Eight thousand a year are needed of this fixed half of a drone arm's folding joint; x runs outward along the arm from the pivot, y = 0 is the arm's axis, and the 6 mm pivot pin stands vertically at (0, -29) with 50 mm between head and washer, which disc springs draw together with 800 N. A 40 mm inner tube ends at x = -12, and a 40 mm outer tube starts at x = 2, lifts 154 N at x = 365 and swings toward -y on a barrel that is 41 mm high with its washers, bringing along a half-round shell, 44.9 mm across, that covers its -y side. When open, a sleeve from x = 13 locks the joint by a 49 x 4 mm trapezoidal thread, 20 mm long, and a cone narrowing from 45 to 43 mm between x = 48 and 56; a lead in a 30 mm grommet passes through, two rubber bungs plug 8 mm holes through this part and the inner tube at x = -42, above and below, and a rest for the neighbouring arm screws on at (3, 27), z = ±16, outdoors among crop chemicals.

The joint passes 154 x 0.365 = 56 N m, so the part is PA6-GF30, injection moulded.

The outer tube needs a bed that it can leave sideways. That makes the nose a half round on the +y side, reaching to x = 56 with the cone at its tip. It carries only half of each thread turn, relieved toward the parting, so the mould opens without unscrewing.

Behind it, a 46 mm sleeve with 3 mm walls takes 60 mm of the inner tube, held by eight blind rivets in two rows. Parallel lands centre the tube, and drafted reliefs lie between them, where the wall thins to 2.1 mm at the mouth.

Two lugs, 4.5 mm thick, form the fork for the barrel, with 2.5 mm pockets to save plastic. The nose's edges run into the lugs with a 10 mm radius, because the moment crosses there. That blend is the spot to watch in the proof test. Pivot, rivet and bung holes are cut in a jig after moulding.

CAD program (CadQuery, mm):

```python
"""Hinge base."""

import math
import cadquery as cq

DRAFT = 1  # degrees, on mouldings
RIB_DRAFT = 0.65
PITCH = 4
THREAD_DEPTH = 2
THREAD_FLANK = 15
THREAD_CREST = 1.4
THREAD_LAP = 0.45  # by which a groove's section stands past the crest
TUBE_D = 40
SEAT_D = TUBE_D + 0.1
SEAT_RELIEFS = ((39, 141, 219, 321), 56)
PIVOT_Y = -29
STUB_END = -12
BASE_D, BASE_START, BASE_FACE = 46, -72, 10
WINDOW_X, TIE_REACH = -10, 25
LUG_R, LUG_IN, LUG_OUT, LUG_HEEL = 9, 20.5, 25, -24
LUG_POCKETS, LUG_POCKET_DEPTH = ([(-21, -5.5), (-10.5, -5.5), (-5.5, -20), (-9.5, -25), (-21, -9)], [(-7, -5.5), (6.5, -5.5), (6.2, -22), (-1.5, -21)]), 2.5
NOSE_BLEND = 10  # radius by which the nose's edges run into the lugs, where the arm's moment passes
POST_X, POST_Y, POST_H, POST_W = 3, 27, 22, 12
LOCK_D = 49
LOCK_LENGTH = 20
SLEEVE_START = 13
KNUCKLE_D = 45
CONE_START = 48
NOSE_END = 56
CONE_D = 43
CONE = ((KNUCKLE_D / 2, CONE_START), (CONE_D / 2, NOSE_END))  # radius, x: here the sleeve wedges nose and tongue onto the tube, as a collet
BARREL_HALF = 19.5
PIN_D = 6
FRICTION_WASHER = (18, 6.4, LUG_IN - BARREL_HALF)  # at 800 N two hold 4.2 N m, the weight of a folded arm with its drive unit
GROMMET_HOLE = 30
RIVET_X, RIVET_HOLE = (-56, -28), 3.3
BUNG_X, BUNG_HOLE, BUNG_Z = -42, 8, 23.5
REST_SCREW_Z = 16


def slope(degrees):
    return math.tan(math.radians(degrees))


def post(d, start, end):
    """A round boss along x."""
    return cq.Workplane("YZ", origin=(start, 0, 0)).circle(d / 2).extrude(end - start)


def turned(profile, plane="XY", arc=360):
    """Revolves (x, radius) points about the x axis."""
    return cq.Workplane(plane).polyline(profile).close().revolve(arc, (0, 0, 0), (1, 0, 0))


def tube_seat(d, reliefs, mouth, end):
    """The moulded seat of an arm stub: parallel lands hold the tube, and the reliefs between them have draft"""
    (middles, arc), radius = reliefs, d / 2 + 0.15
    room = post(d, mouth, end)
    relief = turned(
        [(mouth, radius - 2), (mouth, radius + abs(end - mouth) * slope(RIB_DRAFT)), (end, radius), (end, radius - 2)],
        arc=arc,
    )
    for middle in middles:
        room = room.union(relief.rotate((0, 0, 0), (1, 0, 0), middle - arc / 2))
    return room


def thread_turns(radius, width, turns, share=1, flank=THREAD_FLANK):
    """Turns of the thread about z, of that width at that radius; turn 0 starts on +x at z = 0."""
    depth = THREAD_DEPTH + THREAD_LAP
    foot = width / 2 + depth * slope(flank)
    helix = cq.Workplane(obj=cq.Wire.makeHelix(PITCH, share * PITCH, radius))
    turn = (
        cq.Workplane("XZ")
        .polyline([(radius, -width / 2), (radius, width / 2), (radius - depth, foot), (radius - depth, -foot)])
        .close()
        .sweep(helix, isFrenet=True)
    )
    return [turn.translate((0, 0, k * PITCH)) for k in turns]


def male_grooves(d, turns, share=1):
    """The grooves between the ridges of a thread that is d across its crests."""
    return thread_turns(d / 2 + THREAD_LAP + 0.05, PITCH - THREAD_CREST + 2 * THREAD_LAP * slope(THREAD_FLANK), turns, share, -THREAD_FLANK)


def lug_outline(z):
    start, middle, end = [
        (LUG_R * math.cos(math.radians(angle)), PIVOT_Y + LUG_R * math.sin(math.radians(angle)))
        for angle in (215, 286.5, 358)
    ]
    return (
        cq.Workplane("XY", origin=(0, 0, z))
        .moveTo(*start)
        .threePointArc(middle, end)
        .lineTo(BASE_FACE - 0.5, 0)
        .lineTo(LUG_HEEL, 0)
        .lineTo(LUG_HEEL + 0.3, -10)
        .close()
    )


drilled = True

nose = KNUCKLE_D / 2
washer_edge = PIVOT_Y + FRICTION_WASHER[0] / 2 - 2  # the springs draw the lugs parallel

# half turns, their ends relieved toward the parting
ridges = (
    cq.Workplane("YZ", origin=(BASE_FACE, 0, 0))
    .circle(LOCK_D / 2)
    .circle((KNUCKLE_D - 1) / 2)
    .extrude(LOCK_LENGTH)
)
for turn in male_grooves(LOCK_D, range(-1, LOCK_LENGTH // PITCH), 0.5):
    ridges = ridges.cut(turn.rotate((0, 0, 0), (0, 1, 0), 90).translate((SLEEVE_START, 0, 0)))
ridges = ridges.intersect(
    cq.Workplane("YZ")
    .polyline([(2, -nose - 0.2), (30, -nose + 2), (30, nose - 2), (2, nose + 0.2)])
    .close()
    .extrude(NOSE_END)
)

base = post(BASE_D, BASE_START, BASE_FACE - 2).faces("<X").chamfer(1)

# tie between the lugs
base = base.union(
    cq.Workplane("XZ")
    .center(WINDOW_X - 1.25, 0)
    .rect(4.5, 2 * (LUG_IN + 2))
    .extrude(TIE_REACH, taper=DRAFT)
)
for s in (1, -1):
    base = base.union(lug_outline(s * LUG_OUT).extrude(s * (LUG_IN - 0.5 - LUG_OUT)))

# blends between nose and lugs
blend = (
    lug_outline(-LUG_OUT)
    .extrude(2 * LUG_OUT)
    .union(cq.Workplane("XY").box(NOSE_END, 1, 2 * LUG_OUT, centered=(False, False, True)))
    .edges(cq.selectors.NearestToPointSelector((BASE_FACE - 0.5, 0, 0)))
    .fillet(NOSE_BLEND)
    .intersect(turned([(0, 0), (0, nose), (NOSE_END, nose), (NOSE_END, 0)], "XZ", 180))
)
base = base.union(blend)

# fork for the knuckle
window = [(y, WINDOW_X + y * slope(RIB_DRAFT), LUG_IN - (y - washer_edge) * slope(RIB_DRAFT)) for y in (0, -40)]
sections = [
    cq.Wire.makePolygon(
        [cq.Vector(x, y, -z), cq.Vector(20, y, -z), cq.Vector(20, y, z), cq.Vector(x, y, z)], close=True
    )
    for y, x, z in window
]
base = base.cut(cq.Workplane(obj=cq.Solid.makeLoft(sections, True)))

# post of the arm rest
base = base.union(
    cq.Workplane("ZX")
    .center(0, POST_X)
    .rect(2 * POST_H, POST_W)
    .extrude(POST_Y, taper=DRAFT)
)

# half-round nose
base = base.union(
    turned(
        [(BASE_FACE - 3, 0), (BASE_FACE - 3, -nose), *[(x, -radius) for radius, x in CONE], (NOSE_END, 0)],
        "XZ",
        180,
    )
)
base = base.cut(tube_seat(SEAT_D, SEAT_RELIEFS, BASE_START, STUB_END))

# bed of the arm tube, up to the grommet's wall
lean = TUBE_D * slope(RIB_DRAFT)
bed = post(TUBE_D, WINDOW_X - 1, NOSE_END).intersect(
    cq.Workplane("XY", origin=(0, 0, -TUBE_D))
    .polyline([(WINDOW_X - lean, -TUBE_D), (NOSE_END, -TUBE_D), (NOSE_END, TUBE_D), (WINDOW_X + lean, TUBE_D)])
    .close()
    .extrude(2 * TUBE_D)
)
base = base.cut(bed).cut(post(GROMMET_HOLE, STUB_END, 0))

for pocket in LUG_POCKETS:
    outline = cq.Sketch().polygon([*pocket, pocket[0]]).vertices().fillet(1)
    for s in (1, -1):
        base = base.cut(
            cq.Workplane("XY", origin=(0, 0, s * LUG_OUT)).placeSketch(outline).extrude(-s * LUG_POCKET_DEPTH)
        )
base = base.cut(
    cq.Workplane("XZ", origin=(POST_X, POST_Y, 0))
    .pushPoints([(0, REST_SCREW_Z), (0, -REST_SCREW_Z)])
    .circle(1.2)
    .extrude(12.2)
)

# the post is cored down to the shell
core = (
    cq.Workplane("XZ", origin=(POST_X, POST_Y, 0))
    .rect(4, 23)
    .offset2D(1)
    .extrude(10, taper=DRAFT)
    .cut(post(BASE_D, BASE_START, BASE_FACE))
)
base = base.cut(core)

boss_start = SEAT_D / 2 + 0.5
for s in (1, -1):
    base = base.union(
        cq.Workplane("XY", origin=(BUNG_X, 0, s * boss_start)).circle(7).extrude(s * (BUNG_Z - boss_start))
    )

if drilled:
    pin_hole = (
        cq.Workplane("XZ", origin=(0, PIVOT_Y, 0))
        .polyline([
            (0, LUG_OUT),
            (PIN_D / 2 + 0.3, LUG_OUT),
            (PIN_D / 2, LUG_OUT - 0.3),
            (PIN_D / 2, -LUG_OUT),
            (0, -LUG_OUT),
        ])
        .close()
        .revolve(360, (0, 0, 0), (0, 1, 0))
    )
    base = base.cut(pin_hole)
    base = base.cut(cq.Workplane("XY").center(BUNG_X, 0).circle(BUNG_HOLE / 2).extrude(BASE_D, both=True))
    for plane in ("XY", "XZ"):
        base = base.cut(
            cq.Workplane(plane)
            .pushPoints([(x, 0) for x in RIVET_X])
            .circle(RIVET_HOLE / 2)
            .extrude(BASE_D, both=True)
        )

result = base.union(ridges)
```
